This arm carries a heavy robot's elbow 1,050 mm from the shoulder axis and leans 75° either way between cheeks 466 mm apart. Sideways sizes run from the robot's middle plane. A reducer turns the arm through a face 172 mm to the left, with a 434 mm spigot and sixteen M16 on a 468 mm circle. To the right the arm rides on a 100 x 150 x 37 mm bearing, 37 to 74 mm out, on a crank whose web starts at 80 to 89 mm. The elbow is a 70 mm pin in two 110 mm bearings, 124 to 149 mm out, with a 208 mm wide housing between. A 134 mm spring cartridge hangs inside from a plug, 142 mm across, 880 mm up; its lower end is pinned to the turret 65 mm above the shoulder axis. At 77° the arm's front, or a heel on its hub, meets buffers on the turret; two more buffers, screwed to the arm's back 392 and 740 mm up, stop the crank and the elbow's housing. The cable harness runs up inside the arm and leaves through the right-hand wall. Peaks are 22,000 N m at the shoulder and 130 kN at the right-hand bearing. Yearly need: 600.

The cartridge must fit inside and swing as the arm leans, so the arm is a hollow box, about 275 mm deep and 336 wide at mid-length. A tapered slot in the back, from 147 down to 82 mm wide, lets the cartridge out.

At 500 mm up, the shoulder's peak leaves 22,000 x 550 / 1,050 = 11,500 N m, about 10 MPa in the slotted section. The 130 kN at the right-hand bearing runs along the arm to the elbow, 74 mm behind the section's middle. On 16,000 mm² it adds at most 8 MPa, and its 130 x 74 = 9,600 N m about 8 MPa more. That makes 26 MPa in all, still low for ductile iron. Side walls of 13 to 14 mm are enough there. The back wall is at least 21 mm thick beside the slot, where stress gathers; the local peaks are still to be tested.

A 512 mm hub takes the reducer. The far leg is dished outside to clear the crank, with a boss inside for the bearing's width. The elbow fork has two ears 58 mm thick.

This closed, flowing shape suits ductile iron, sand-cast on its side around a core. Hub, leg, ears and plug seat are then bored.

CAD program (FreeCAD, mm):

```python
"""Lower arm, drawn lying along x.

The origin is on the shoulder axis in the robot's middle plane; x runs up to the elbow, y to the robot's front, z to its left.
The balancer is the spring cartridge.
"""

import math
import FreeCAD as App
import Part
from FreeCAD import Vector

ARM_LENGTH = 1050
LEAN = 48
DRAFT = 1.5  # degrees, on castings
STOCK = 4  # left on cast faces for machining
LEAD = 1  # lead-in chamfer of seats and spigots
TIGHT = 0.04  # interference of a press fit
FLOAT = 0.5  # end room of a bearing that takes no thrust
DOWEL_D, DOWEL_LENGTH = 10, 20
DOWEL_SLOT = (DOWEL_D + 0.02, DOWEL_D + 2)  # wide (F7) and long
PITCH = {3: 0.5, 4: 0.7, 5: 0.8, 6: 1, 8: 1.25, 10: 1.5, 12: 1.75, 16: 2, 20: 2.5}
WAYS = {"+X": (1, 0, 0), "-X": (-1, 0, 0), "+Y": (0, 1, 0), "-Y": (0, -1, 0), "+Z": (0, 0, 1), "-Z": (0, 0, -1)}


def work_plane(origin, x_dir, z_dir):
    x_dir, z_dir = Vector(*x_dir).normalize(), Vector(*z_dir).normalize()
    return App.Placement(Vector(*origin), App.Rotation(x_dir, z_dir.cross(x_dir), z_dir, "ZXY"))


def at(normal, x=0, y=0, z=0):
    """A work plane through (x, y, z) that looks along one of the piece's axes."""
    return work_plane((x, y, z), WAYS["+Y" if "X" in normal else "+X"], WAYS[normal])


def both_sides(x, y, half):
    return [at("+Z", x, y, half), at("-Z", x, y, -half)]


def offset(plane, distance):
    return plane * App.Placement(Vector(0, 0, distance), App.Rotation())


def flipped(plane):
    return plane * App.Placement(Vector(), App.Rotation(Vector(1, 0, 0), 180))


def placed(shape, plane):
    return shape.transformed(plane.toMatrix())


def turned_about_z(shape, angle):
    return shape.rotated(Vector(), Vector(0, 0, 1), angle)


def polar(radius, angle):
    return radius * math.cos(math.radians(angle)), radius * math.sin(math.radians(angle))


def circle_of(count, diameter):
    """A bolt circle that straddles the x axis."""
    return [polar(diameter / 2, (k + 0.5) * 360 / count) for k in range(count)]


def corners_of(width, height, x=0, y=0):
    return [(x + i * width / 2, y + j * height / 2) for i, j in ((1, 1), (-1, 1), (-1, -1), (1, -1))]


def oblong(width, height, radius, x=0, y=0):
    return [(*corner, radius) for corner in corners_of(width, height, x, y)]


def corner_at(corners, k):
    """A corner's point, the directions to its neighbours and half the angle between them."""
    before, point, after = [Vector(*corners[j % len(corners)][:2], 0) for j in (k - 1, k, k + 1)]
    u, v = (before - point).normalize(), (after - point).normalize()
    return point, u, v, u.getAngle(v) / 2


def outline(corners):
    """A wire through corners (x, y), each rounded by its third number if it has one."""
    bends = []
    for k, corner in enumerate(corners):
        point, u, v, half = corner_at(corners, k)
        if len(corner) > 2:
            r = corner[2]
            reach = r / math.tan(half)
            middle = point + (u + v).normalize() * (r / math.sin(half) - r)
            bends.append((point + u * reach, middle, point + v * reach))
        else:
            bends.append((point, None, point))
    edges = []
    for k, (start, middle, end) in enumerate(bends):
        if middle is not None:
            edges.append(Part.Arc(start, middle, end).toShape())
        edges.append(Part.LineSegment(end, bends[(k + 1) % len(bends)][0]).toShape())
    return Part.Wire(edges)


def inset(corners, amount):
    """The corners of a convex outline, moved in by an amount on all sides."""
    moved = []
    for k, (_, _, *radius) in enumerate(corners):
        point, u, v, half = corner_at(corners, k)
        point = point + (u + v).normalize() * (amount / math.sin(half))
        moved.append((point.x, point.y, *[r - amount for r in radius]))
    return moved


def turned(profile, plane=App.Placement()):
    """Revolves a profile of (radius, height) about the plane's normal."""
    section = Part.Face(outline(profile)).rotated(Vector(), Vector(1, 0, 0), 90)
    return placed(section.revolve(Vector(), Vector(0, 0, 1), 360), plane)


def disc(d, z0, z1, plane=App.Placement()):
    return placed(Part.makeCylinder(d / 2, z1 - z0, Vector(0, 0, z0)), plane)


def slab(corners, z0, z1, plane=App.Placement()):
    return placed(Part.Face(outline(corners)).extrude(Vector(0, 0, z1 - z0)), offset(plane, z0))


def drafted(corners, z0, z1, parting=0, edge=0, draft=DRAFT):
    """A cast slab that has its outline at the parting and leans in from there; edge rounds its end faces."""
    halves = []
    for z in sorted({z0, z1} - {parting}):
        end = inset(corners, abs(z - parting) * math.tan(math.radians(draft)))
        half = Part.makeLoft([outline(corners).translated(Vector(0, 0, parting)),
                              outline(end).translated(Vector(0, 0, z))], True, True)
        if edge:
            half = half.makeFillet(edge, [e for e in half.Edges if abs(e.CenterOfMass.z - z) < 0.01])
        halves.append(half)
    return halves[0].fuse(halves[1]) if len(halves) > 1 else halves[0]


def lofted(rows, count=24):
    """A flowing cast body along x through rows (x, y0, y1, z0, z1, corner radius below, above), parted at z = 0."""
    rates = [[(v - u) / (b[0] - a[0]) for u, v in zip(a, b)] for a, b in zip(rows, rows[1:])]
    inner = [[2 * p * q / (p + q) if p * q > 0 else 0 for p, q in zip(a, b)] for a, b in zip(rates, rates[1:])]
    slopes, lean, sections = [rates[0], *inner, rates[-1]], math.tan(math.radians(DRAFT)), []
    for i in range(count):
        x = rows[0][0] + (rows[-1][0] - rows[0][0]) * i / (count - 1)
        k = max(j for j in range(len(rows) - 1) if rows[j][0] <= x)
        h = rows[k + 1][0] - rows[k][0]
        t = (x - rows[k][0]) / h
        _, y0, y1, z0, z1, r0, r1 = (
            (1 + 2 * t) * (1 - t) ** 2 * a + t * (1 - t) ** 2 * h * p + t * t * (3 - 2 * t) * b + t * t * (t - 1) * h * q
            for a, b, p, q in zip(rows[k], rows[k + 1], slopes[k], slopes[k + 1]))
        section = [(y1, 0), (y1 - lean * z1, z1, r1), (y0 + lean * z1, z1, r1),
                   (y0, 0), (y0 - lean * z0, z0, r0), (y1 + lean * z0, z0, r0)]
        sections.append(placed(outline(section), at("+X", x)))
    return Part.makeLoft(sections, True, False, False, 8)


def boss(d, height, plane):
    """A cast boss that is d across at its top, which lies in the plane."""
    return turned([(0, -height), (d / 2 + height / 12, -height), (d / 2, 0, 2), (0, 0)], plane)


def holes(plane, points, d, depth, kind="tap"):
    """Holes that enter the plane: "tap" or "ream"."""
    if kind == "tap":
        drill, full = round(d - PITCH[d], 2), depth + 3 * PITCH[d]
    else:
        drill, full = d, depth
    profile = [(0, -full - drill / 2 * math.tan(math.radians(20))), (drill / 2, -full)]
    if kind == "tap":
        profile += [(drill / 2, -depth), (d / 2, -depth)]
    hole = turned([*profile, (d / 2, 0), (0, 0)])
    return placed(Part.makeCompound([hole.translated(Vector(x, y, 0)) for x, y in points]), plane)


def seat(plane, d, depth):
    """A bore that enters the plane."""
    r = d / 2
    return turned([(0, -depth), (r, -depth), (r, -LEAD), (r + LEAD, 0), (0, 0)], plane)


def facing(plane, d, stock=STOCK + 1):
    """A round face in the plane."""
    return disc(d, 0, stock, plane)


def pocket(plane, corners, stock=STOCK + 1):
    """A flat, slot or window with its floor in the plane."""
    return slab(corners, 0, stock, plane)


def slot(plane, width, length, depth):
    """A round-ended slot that enters the plane and lies along its x; both flanks are finished."""
    r, s = width / 2, (length - width) / 2
    wire = Part.Wire([
        Part.LineSegment(Vector(-s, -r, 0), Vector(s, -r, 0)).toShape(),
        Part.Arc(Vector(s, -r, 0), Vector(s + r, 0, 0), Vector(s, r, 0)).toShape(),
        Part.LineSegment(Vector(s, r, 0), Vector(-s, r, 0)).toShape(),
        Part.Arc(Vector(-s, r, 0), Vector(-s - r, 0, 0), Vector(-s, -r, 0)).toShape()])
    return placed(Part.Face(wire).extrude(Vector(0, 0, -depth)), plane)


def tapped(face, size, length, grip, points):
    """Threads for ISO 4762 screws through a joint face whose normal points to their heads."""
    return holes(face, points, size, math.ceil(length - grip + 2 * PITCH[size]), "tap")


SUPPORT_BEARING_OUTER, SUPPORT_BEARING_WIDTH = 150, 37  # sealed spherical roller bearing 23020-2RS
ELBOW_BEARING_OUTER = 110  # tapered roller bearing 32014
MAIN_REDUCER_SPIGOT = (434, 67)  # diameter, height
HUB_FACE, HUB_BACK, HUB_R = 172, 88, 256
ZERO_R = 300  # a pin through each cheek enters the upright lower arm and the level crank
BUFFER_D = 80
BUFFER_STUD = (12, 14)
LEAN_STOP = 77
HEEL_R = 346
HEEL_TOP = 175
HEEL_TURN = LEAN_STOP - 90
CASE_BOLTS = (16, 55, 30, circle_of(16, 468))
CASE_DOWEL = (234, 0)
ARM_ROWS = [(130, -70, 200, -82, 150, 24, 24), (255, -66, 205, -82, 152, 24, 24), (400, -52, 213, -164, 168, 24, 24),
            (490, -60, 215, -168, 168, 24, 24), (615, -60, 212, -168, 168, 24, 24), (720, -57, 185, -168, 168, 24, 24),
            (884, -50, 137, -168, 168, 22, 22), (1050, -76, 84, -168, 168, 18, 18)]
ARM_ROOM = [(170, -30, 170, -46, 80, 14, 30), (265, -34, 187, -64, 118, 24, 42), (410, -26, 198, -146, 152, 24, 24),
            (490, -36, 202, -155, 154, 20, 20), (615, -39, 199, -155, 155, 14, 14), (720, -44, 171, -155, 155, 14, 14),
            (858, -36, 128, -154, 154, 14, 14)]
BALANCER_SLOT = [(200, -64), (400, -62, 200), (614, -40, 42), (614, 42, 46), (420, 80, 200), (200, 83)]
LEG_OUT, LEG_IN, SUPPORT_Z = -85, -50, -74  # the arm's far leg and its bearing, which hands the crank's pull to the arm
LEG_DISH = -76
LEG_BOSS = -31
DISH_R = 160
CROTCH, EAR_IN, EAR_OUT, EAR_R = 880, 112, 170, 90
INNER_CLAMP = work_plane((250, 176, 54), (0, 0, 1), (0, -1, 0))  # reached through the slot, past the balancer's end
WALL_SADDLE = work_plane((520, 188, -22), (-1, 0, -1), (0, -1, 0))
ARM_BUFFERS = [App.Placement(Vector(x, -58, z), App.Rotation(Vector(1, 0, 0), 91))
               for x, z in ((392, -106), (740, -80))]  # on cast pads with 1 degree of draft
OUTER_CLAMP = work_plane((835, 75, -172), (0, 1, 0), (0, 0, -1))
BALANCER_Z = 8
ANCHOR_Y = 44
ANCHOR_BORE = 142
ANCHOR_SCREWS = (8, 25, 9, circle_of(4, 162))
ELBOW_CAP_SCREWS = (8, 20, 5, circle_of(6, 136))
SADDLE_SCREW = (6, 16, 5, [(0, -15)])
CLAMP_SCREWS = (6, 45, 36, [(-20, 0), (20, 0)])  # DIN 3015-1 group 4
ANCHOR_FACE = at("+X", CROTCH, ANCHOR_Y, BALANCER_Z)


def buffer_thread(face):
    return holes(face, [(0, 0)], BUFFER_STUD[0], BUFFER_STUD[1] + 2, "tap")


def hub_cuts(face):
    """The seat of a main reducer's case."""
    dowel = face * App.Placement(Vector(*CASE_DOWEL, 0), App.Rotation())
    return [facing(face, 2 * HUB_R + 6), seat(face, MAIN_REDUCER_SPIGOT[0], MAIN_REDUCER_SPIGOT[1] + 1),
            tapped(face, *CASE_BOLTS), slot(dowel, *DOWEL_SLOT, DOWEL_LENGTH / 2 + 0.5)]


def lower_arm_skin():
    top = HUB_FACE + STOCK
    part = lofted(ARM_ROWS)
    part = part.fuse(turned([(0, 0), (HUB_R + 4, 0), (HUB_R, top, 4), (0, top)]))
    part = part.fuse(drafted([(-108, -112, 104), (150, -80, 30), (150, 208, 20), (60, 200, 80), (-108, 70, 100)], LEG_OUT, 0, 0, 8))
    heel = drafted([(-1, 20 - HUB_R), (-1, -HEEL_R - 42, 6), (36, -HEEL_R - 42, 20), (130, -200)], HUB_BACK, HEEL_TOP, HUB_BACK)
    part = part.fuse(turned_about_z(heel, HEEL_TURN))
    for face in ARM_BUFFERS:
        x, y, z = face.Base
        part = part.fuse(drafted(oblong(BUFFER_D + 10, 26, 5, x, y + 13 + z * math.tan(math.radians(1))), z - BUFFER_D / 2 - 2, 0, draft=1))
    part = part.fuse(turned([(0, -EAR_OUT - STOCK), (EAR_R - 4, -EAR_OUT - STOCK, 6), (EAR_R, 0),
                             (EAR_R - 4, EAR_OUT + STOCK, 6), (0, EAR_OUT + STOCK)], at("+Z", ARM_LENGTH)))
    for face in both_sides(ARM_LENGTH, 0, EAR_IN):
        part = part.cut(turned([(0, -6), (48, -6), (50, 66), (0, 66)], face))
    part = part.fuse(boss(76, 14, offset(OUTER_CLAMP, STOCK)))
    part = part.cut(turned([(0, 80), (129, 80), (130, 103, 4), (211, 103, 6), (213, top + 1), (0, top + 1)]))
    part = part.cut(turned([(0, LEG_BOSS + 10), (68, LEG_BOSS + 10), (70, LEG_DISH), (82, LEG_DISH),
                            (DISH_R, LEG_OUT - 1), (0, LEG_OUT - 1)]))
    # the harness leaves by a slot in the far wall
    part = part.cut(drafted(oblong(170, 66, 32, 690, 105), -172, -135, -172, draft=4))
    return part.removeSplitter()


def lower_arm_cores():
    """The balancer's room with the gap between hub and leg, and the gap of the elbow fork"""
    balancer_slot = drafted(corners_of(420, 120, 410, -60), -100, 100).common(slab(BALANCER_SLOT, -10, 130, at("-Y")))
    core = lofted(ARM_ROOM)
    core = core.fuse(turned([(0, LEG_IN), (HUB_R + 15, LEG_IN, 36), (HUB_R + 17, 0), (HUB_R + 14, HUB_BACK, 24), (0, HUB_BACK)]))
    core = core.fuse(balancer_slot)
    core = core.fuse(drafted([(CROTCH + STOCK - 3, -130), (1190, -130), (1190, 180), (CROTCH + STOCK - 3, 180)], -EAR_IN, EAR_IN, 0, 4))
    core = core.fuse(disc(ANCHOR_BORE - 2 * STOCK, -40, 20, ANCHOR_FACE))
    heel = drafted([(-12, -200), (-12, -HEEL_R - 54, 10), (46, -HEEL_R - 54, 20), (150, -200)], -10, HUB_BACK)
    core = core.fuse(turned_about_z(heel, HEEL_TURN))
    core = core.cut(turned([(0, LEG_IN), (106, LEG_IN), (96, LEG_BOSS, 6), (0, LEG_BOSS)]))
    # the way down to the bolts of the turret's post, which holds the cartridge's lower end
    core = core.fuse(turned_about_z(drafted(corners_of(60, 180, -111), LEG_IN, 0, 0, 6), LEAN - 90))
    core = core.cut(boss(72, 20, INNER_CLAMP))
    core = core.cut(boss(56, 20, WALL_SADDLE))
    core = core.cut(disc(2 * HUB_R - 20, HUB_BACK, HUB_FACE))
    core = core.cut(boss(60, 16, flipped(offset(ARM_BUFFERS[1], -25))))
    return core.removeSplitter()


EAR_FACES = both_sides(ARM_LENGTH, 0, EAR_OUT)
LOWER_ARM_CUTS = [
    *hub_cuts(at("+Z", z=HUB_FACE)),
    *[cut for face in EAR_FACES
      for cut in (facing(face, 2 * EAR_R), seat(face, ELBOW_BEARING_OUTER, EAR_OUT - EAR_IN + 1), tapped(face, *ELBOW_CAP_SCREWS))],
    seat(at("-Z", z=LEG_DISH), SUPPORT_BEARING_OUTER - TIGHT / 2, SUPPORT_Z + SUPPORT_BEARING_WIDTH + 2 * FLOAT - LEG_DISH),
    facing(OUTER_CLAMP, 84), tapped(OUTER_CLAMP, *CLAMP_SCREWS),
    pocket(ANCHOR_FACE, oblong(156, 156, 30)), seat(ANCHOR_FACE, ANCHOR_BORE, 23), tapped(ANCHOR_FACE, *ANCHOR_SCREWS),
    tapped(INNER_CLAMP, *CLAMP_SCREWS), tapped(WALL_SADDLE, *SADDLE_SCREW), *map(buffer_thread, ARM_BUFFERS),
    holes(at("+Z", z=HEEL_TOP), [(0, -ZERO_R)], DOWEL_D, 12, "ream"), holes(at("+Z", z=168), [(ARM_LENGTH - 110, 0)], 10, 14, "tap")]

part = lower_arm_skin().cut(lower_arm_cores())
for feature in LOWER_ARM_CUTS:
    part = part.cut(feature)

result = part.removeSplitter()
Part.show(result)
```
